A camera head hangs ahead of a small aircraft's equipment pod. This part closes the pod's front and carries the head.

Distances run forward from the pod's seam, heights from the ground. The pod's tub is 100 mm wide, with 1.6 mm walls, from height 38 to 139. The deck above it is as wide up to 143, and slopes in to 76 wide at 151. Two tongues of the tub, 3.2 thick, reach 18 forward inside the side walls between heights 117.75 and 137.5.

The head's vertical axis is at 116. It hangs on four M3 rubber buffers in a 42 mm square, topping out at 122, and two M3 catch screws 29.5 to each side seat at 116. Its 48 mm drive rises between them to 143. Below, its cameras sweep a circle of 90 mm radius about the axis, up to height 113. In a landing the head pulls down with 670 N.

A 38 mm square control board (M3, 30.5 pitch) and cooling air for the pod also belong here. The battery's front is 2 behind the seam. 60 a year.

The shape is a hollow bracket with a great deal inside, and 60 a year pay for no mould, so it is sintered in PA12 with 1.6 mm walls.

The hood is a closed box from height 116 to 151, narrowing toward its tip. At the bow's front the 670 N act on 94 mm, or 63 N m. Over 33.4 mm between roof and floor that is 1,890 N, and about 16 MPa in the 72 mm wide roof.

That moment has to turn down into the pod. Two webs, 24 mm from the middle, run along the hood and down the bow, and are 2.4 mm thick where they turn. With shelves and a bulkhead they close each corner of the bow to a post. Slots let in the tub's tongues, which are bonded along the hood's sides, and a 6 mm lip is bonded into the tub.

Posts for buffers and catch screws are tied to the side walls. The board's four posts stand on the front wall, beside two narrow air inlets.

CAD program (build123d, mm):

```python
"""Pod nose. The pod's front wall, and the hood that the camera head hangs from.

x runs across from the middle, y aft with the pod's seam at y = -50, z up from the ground.
"""

import math
from build123d import *

FIT = 0.15
WALL = 1.6
POD_HALF = 50
POD_FRONT = -72
POD_SEAM = -50
POD_FLOOR = 38
BOW_R = 20
SHOULDER_Z, DECK_Z = 143, 151
PYLON_HALF = 38
HOOD_HALF, HOOD_NOSE, HOOD_R, HOOD_Z, HOOD_FLARE = 30, 28, 8, 116, -58  # its nose: half width, length ahead of the pan axis, corners
HOOD_WEB_X, HOOD_WEB = 24, [(1.2, -132, POD_FLOOR), (2.4, -80, 98)]  # two webs run along the hood and down the bow, thicker where they turn: thickness, front, foot
POD_LIP, POD_TONGUE = (1.5, 6), (3.2, 18, 137.5)  # the nose's lip: thickness, lap; the tub's tongues: thickness, lap, top
AIR_WINDOW = (29, 70, 98)  # in the bulkhead behind each inlet: inner x, top there, top at the wall
PATTERN = 30.5
CONTROLLER_Z, CONTROLLER_Y = 70, -64
BATTERY, BATTERY_Y, BATTERY_Z = (78, 152, 70), 28, 44
PAN_Y = -166
PAN_DRIVE_Z = 114
CUP_D = 48
BUFFERS, BUFFER = [(x, y) for y in (-21, 21) for x in (-21, 21)], 8  # round the pan axis, on which the head's centre of mass lies
SNUBBERS = [(-29.5, 0), (29.5, 0)]
CUT = Mode.SUBTRACT
HERE = Location()
MOUNT = Pos(0, PAN_Y, PAN_DRIVE_Z)


def corners(width, length):
    return [(x * width / 2, y * length / 2) for y in (-1, 1) for x in (-1, 1)]


def about(middle, size):
    return middle - size / 2, middle + size / 2


def block(x, y, z, mode=Mode.ADD, at=HERE):
    """A box between three pairs of limits."""
    (x0, x1), (y0, y1), (z0, z1) = sorted(x), sorted(y), sorted(z)
    add(Solid.make_box(x1 - x0, y1 - y0, z1 - z0, Plane((x0, y0, z0))).moved(at), mode=mode)


def rod(d, start, end, mode=Mode.ADD, at=HERE):
    """A round boss, or a hole, from one point to another."""
    line = Vector(end) - Vector(start)
    add(Solid.make_cylinder(d / 2, line.length, Plane(start, z_dir=line)).moved(at), mode=mode)


def outline(points, plane=Plane.XY):
    """A flat face through points (u, v), or (u, v, corner radius)."""
    face = Face(Wire.make_polygon([(p[0], p[1], 0) for p in points]))
    for u, v, r in (p for p in points if len(p) == 3):
        face = face.fillet_2d(r, [min(face.vertices(), key=lambda c: math.hypot(c.X - u, c.Y - v))])
    return plane.from_local_coords(face)


CONTROLLER = Pos(0, CONTROLLER_Y, CONTROLLER_Z) * Rot(-90, 0, 0)
LAP_X = POD_HALF - WALL - FIT  # bonded faces of the nose's lip and the tub's tongues


def hood_plan(z, inset=0, rear=POD_SEAM):
    half = POD_HALF - inset
    side = [(HOOD_HALF - inset, PAN_Y - HOOD_NOSE + inset, max(HOOD_R - inset, 4)), (half, HOOD_FLARE), (half, rear)]
    return outline(side + [(-x, *rest) for x, *rest in side[::-1]], Plane.XY.offset(z))


def bow_plan(z, inset=0, rear=POD_SEAM):
    half, front, r = POD_HALF - inset, POD_FRONT + inset, BOW_R - inset
    return outline([(-half, front, r), (half, front, r), (half, rear), (-half, rear)], Plane.XY.offset(z))


chamfer_in, past, floor = POD_HALF - PYLON_HALF, POD_SEAM + 1, POD_FLOOR + WALL
floor_z, roof_z = HOOD_Z - PAN_DRIVE_Z, DECK_Z - PAN_DRIVE_Z
(lip, lap), (tongue, _, tongue_top), (window_x, window_low, window_high) = POD_LIP, POD_TONGUE, AIR_WINDOW
sill, shelf, through = floor + WALL, HOOD_Z + WALL, (POD_SEAM - WALL, past)
with BuildPart() as room:
    extrude(bow_plan(floor, WALL, past), HOOD_Z - POD_FLOOR + 1, (0, 0, 1))
    extrude(hood_plan(HOOD_Z + WALL, WALL, past), SHOULDER_Z - HOOD_Z - 1.5 * WALL, (0, 0, 1))
    loft([hood_plan(SHOULDER_Z - WALL / 2, WALL, past), hood_plan(DECK_Z - WALL, chamfer_in + WALL / 3, past)], ruled=True)
    # webs, shelves and a bulkhead close each corner of the bow to a post, which carries the hood in a landing
    block((-POD_HALF, POD_HALF), (POD_SEAM - WALL, past), (POD_FLOOR, DECK_Z), CUT)
    for side in (-1, 1):
        for thick, y, z in HOOD_WEB:
            block((side * HOOD_WEB_X, side * (HOOD_WEB_X + thick)), (y, past), (z, DECK_Z), CUT)
        block((side * HOOD_WEB_X, side * POD_HALF), (POD_FRONT, past), (HOOD_Z, shelf), CUT)
    # posts for the buffers and snubbers, tied to the hood's sides
    for x, y in BUFFERS:
        rod(8, (x, y, BUFFER), (x, y, BUFFER + 10), CUT, MOUNT)
        block((x, math.copysign(POD_HALF, x)), about(y, WALL), (floor_z, roof_z), CUT, MOUNT)
    for x, y in SNUBBERS:
        rod(8, (x, y, floor_z), (x, y, floor_z + 10), CUT, MOUNT)
        block((x, math.copysign(POD_HALF, x)), about(y, 6), (floor_z, floor_z + 10), CUT, MOUNT)
with BuildPart() as part:
    extrude(bow_plan(POD_FLOOR), HOOD_Z - POD_FLOOR, (0, 0, 1))
    extrude(hood_plan(HOOD_Z), SHOULDER_Z - HOOD_Z, (0, 0, 1))
    loft([hood_plan(SHOULDER_Z), hood_plan(DECK_Z, chamfer_in)], ruled=True)
    add(room.part, mode=CUT)
    for side in (-1, 1):  # air inlets
        block(about(side * 40, 3), (POD_FRONT - 1, POD_FRONT + 9), (94, HOOD_Z - 3), CUT)
    # lip that is bonded into the tub; openings in the bulkhead for the controller, the air and the tub's tongues
    block(about(0, 2 * LAP_X), (POD_SEAM, POD_SEAM + lap), (floor + FIT, shelf))
    block(about(0, 2 * (LAP_X - lip)), (POD_SEAM, POD_SEAM + lap), (sill, shelf), CUT)
    block(about(0, 2 * HOOD_WEB_X), through, (sill, DECK_Z - WALL), CUT)
    window = [(window_x, sill), (LAP_X - lip, sill), (LAP_X - lip, window_high), (window_x, window_low)]
    for side in (-1, 1):
        block((side * HOOD_WEB_X, side * window_x), (POD_SEAM, BATTERY_Y - BATTERY[1] / 2 - 0.3), (sill, BATTERY_Z + 10))  # battery's front stop
        extrude(outline([(side * x, z) for x, z in window], Plane.XZ.offset(-POD_SEAM)), WALL, (0, -1, 0), mode=CUT)
        block((side * (LAP_X - tongue - FIT), side * (LAP_X + FIT)), through, (shelf, tongue_top + FIT), CUT)
    # room for the pan drive and its buffers; posts for the controller
    rod(CUP_D + 2.8, (0, PAN_Y, HOOD_Z - 1), (0, PAN_Y, HOOD_Z + 3), CUT)
    for x, y in SNUBBERS:
        rod(4, (x, y, 0), (x, y, floor_z + 8), CUT, MOUNT)
    for x, y in BUFFERS:
        rod(4, (x, y, 0), (x, y, BUFFER + 8), CUT, MOUNT)
        rod(BUFFER + 2.4, (x, y, 0), (x, y, BUFFER), CUT, MOUNT)
    for x, y in corners(PATTERN, PATTERN):
        rod(8, (x, y, 0), (x, y, POD_FRONT - CONTROLLER_Y + 1), at=CONTROLLER)
        rod(4, (x, y, 1), (x, y, -6), CUT, CONTROLLER)

result = part.part
```
